- Second shaft of a servo's gear train: takes the motor's motion and passes it on, slower. 4,040 rpm unloaded.
- Heights are from the gear deck.
- Turns freely on a fixed 2 mm steel pin, resting on a 4.4 mm boss that ends at 0.7 mm.
- Driven by a brass pinion 8.55 mm away: 10 teeth, module 0.3, 20 degrees, shift +0.4, at 0.1 to 1.9 mm. 3 N at stall.
- Drives a wheel 9.0 mm away: 48 teeth, module 0.3, 25 degrees, shift -0.3, at 1.9 to 3.8 mm. 9.3 N at stall.
- Another gear on the same pin rests on top of this one at 4.2 mm. Its teeth must not rub here.
- Shaft places scatter by up to 0.1 mm, and the train must still run freely.
- Greased, up to 60 °C, 50,000 a year.

The centre distances give 47 teeth below and 12 above. The small teeth decide the material: 9.3 / (1.9 x 0.3) = 16.3 MPa, times about 3.2 for shape and notch, is 52 MPa. Acetal yields near 65 and runs well on steel, so it will do, though the margin is thin at 60 °C.

The gear is moulded in one piece, gated on its axis so that it fills evenly, and the bore is reamed to 2.02 mm. A recess under the wheel leaves a 0.8 mm web. The web sits on the pin's boss and keeps the wheel 0.3 mm off the deck.

On top, a collar 3 mm across and 0.3 mm high carries the next gear clear of the teeth.

Because the shafts scatter, the wheel's teeth are 0.07 mm thin and its tips 0.03 mm short, and the roots are deep.

The small teeth need room too. Shafts 0.1 mm nearer take 2 x 0.1 x tan 25° = 0.093 mm of backlash, and the play of both gears' bores gives back 0.019 mm. With a backlash of 0.06 mm, 0.014 mm would be missing; with a root gap of 0.25 modules, the tips would reach the roots by 0.005 mm. So STAGE_2 has a backlash of 0.08 mm, which leaves 0.08 + 0.019 - 0.093 = 0.006 mm, and a root gap of 0.29 modules, which leaves 0.087 + 0.02 - 0.1 = 0.007 mm. This gear's roots have that depth. The backlash comes off the 48-tooth wheel: its designer is asked for teeth 0.08 mm thin and the same root gap, before the moulds are cut.

The part in build123d (millimetres):

```python
"""Gear 1. Its z = 0 is the wheel's underside, 0.3 mm above the gear deck; the constants in _Z count from the servo's underside."""

import math
from collections import namedtuple
from build123d import *

DECK_Z = 21
PIN_LEAD_IN = 0.15
ROOT_R = 0.35
CLEAR = 0.2  # between faces that must not meet
Stage = namedtuple("Stage", "module pinion wheel face shift pressure_angle backlash root_gap")
STAGE_1 = Stage(0.3, 10, 47, 1.2, 0.4, 20, 0.07, 0.3)  # the finest module that the hob cuts
STAGE_2 = Stage(0.3, 12, 48, 1.9, 0.3, 25, 0.08, 0.29)  # runs free with its shafts 0.1 mm nearer; the backlash comes off the wheel
FAST_STAGES = (STAGE_1, STAGE_2)
TIP_RELIEF, WHEEL_1_RELIEF = 0.08, 0.1  # in modules: off the moulded pinions' tips, and off those of gear 1's wheel
END_PLAY, DECK_GAP, WEB_T = 0.2, 0.3, 0.8
GEAR_GAP = END_PLAY + CLEAR  # a gear at the top of its float still clears its neighbour
GEAR_1_Z = DECK_Z + DECK_GAP
GEAR_2_Z = GEAR_1_Z + STAGE_1.face + GEAR_GAP
GEAR_3_Z = GEAR_2_Z + STAGE_2.face + GEAR_GAP
GEAR_BORE = 2.02  # reamed
GEAR_1_RIM_D, COLLAR_D, COLLAR_H = 11.2, 3, 0.3


def disc(d, z, *places):
    """Circles at the height z."""
    with BuildSketch(Plane.XY.offset(z)) as sketch:
        with Locations(*places or [(0, 0)]):
            Circle(d / 2)
    return sketch.sketch


def level(builder, z):
    """The edges that lie flat at the height z."""
    return builder.edges().filter_by(lambda edge: all(abs((edge @ t).Z - z) < 1e-4 for t in (0, 0.3, 0.6)))


def rings(builder, z, *diameters):
    """The full circles at the height z, of about these diameters."""
    return level(builder, z).filter_by(lambda edge: edge.is_closed and any(abs(edge.length / math.pi - d) < 0.45 for d in diameters))


def toothed(stage, teeth, shift, z, thinning, addendum, dedendum):
    """An involute gear's outline; each root is one arc that runs smoothly into both flanks. Its first tooth points along +x."""
    module, pressure, step = stage.module, math.radians(stage.pressure_angle), 2 * math.pi / teeth
    pitch_r = module * teeth / 2
    base_r = pitch_r * math.cos(pressure)
    tip_r, root_r = pitch_r + module * (addendum + shift), pitch_r - module * (dedendum - shift)
    involute = lambda angle: math.tan(angle) - angle
    slope = lambda r: math.acos(min(base_r / r, 1))
    half = lambda r: (math.pi / 2 + 2 * shift * math.tan(pressure) - thinning / module) / teeth + involute(pressure) - involute(slope(r))
    polar = lambda r, angle: (r * math.cos(angle), r * math.sin(angle))
    foot_r = pitch_r
    for _ in range(12):  # the foot of the flank, from which a tangent arc just reaches the root circle
        gap = step / 2 - half(foot_r)
        foot_r = max(base_r, root_r / (math.cos(gap) - math.sin(gap) * math.tan(math.pi / 4 - (slope(foot_r) + gap) / 2)))
    radii = [foot_r + (tip_r - foot_r) * (k / 4) ** 1.5 for k in range(5)]
    with BuildLine() as tooth:
        rising = Spline(*[polar(r, -half(r)) for r in radii])
        falling = Spline(*[polar(r, half(r)) for r in reversed(radii)])
        ThreePointArc(rising @ 1, (tip_r, 0), falling @ 0)
        ThreePointArc(falling @ 1, polar(root_r, step / 2), polar(foot_r, step - half(foot_r)))
    with BuildSketch(Plane.XY.offset(z)) as sketch:
        make_face([edge.rotate(Axis.Z, 360 * k / teeth) for k in range(teeth) for edge in tooth.edges()])
    return sketch.sketch


def tip_reliefs(stage):
    """What comes off the pinion's tips and off the wheel's."""
    return (0, WHEEL_1_RELIEF) if stage is STAGE_1 else (TIP_RELIEF, 0)


def pinion(stage, z):
    own, mate = tip_reliefs(stage)
    thinning = 0 if stage in FAST_STAGES else stage.backlash
    return toothed(stage, stage.pinion, stage.shift, z, thinning, 1 - own, 1 + stage.root_gap - mate)


def wheel(stage, z):
    mate, own = tip_reliefs(stage)
    thinning = stage.backlash if stage in FAST_STAGES else 0
    return toothed(stage, stage.wheel, -stage.shift, z, thinning, 1 - own, 1 + stage.root_gap - mate)


face, top = STAGE_1.face, GEAR_3_Z - GEAR_1_Z
with BuildPart() as gear:
    extrude(wheel(STAGE_1, 0), face)
    extrude(pinion(STAGE_2, face), top - COLLAR_H - face)
    # Gear 3 runs on a collar, clear of the teeth
    extrude(disc(COLLAR_D, top - COLLAR_H), COLLAR_H)
    extrude(disc(GEAR_1_RIM_D, 0), face - WEB_T, taper=10, mode=Mode.SUBTRACT)
    extrude(disc(GEAR_BORE, 0), top, mode=Mode.SUBTRACT)
    fillet(rings(gear, face - WEB_T, GEAR_1_RIM_D), ROOT_R)
    chamfer(rings(gear, face - WEB_T, GEAR_BORE), PIN_LEAD_IN)

result = gear.part
```
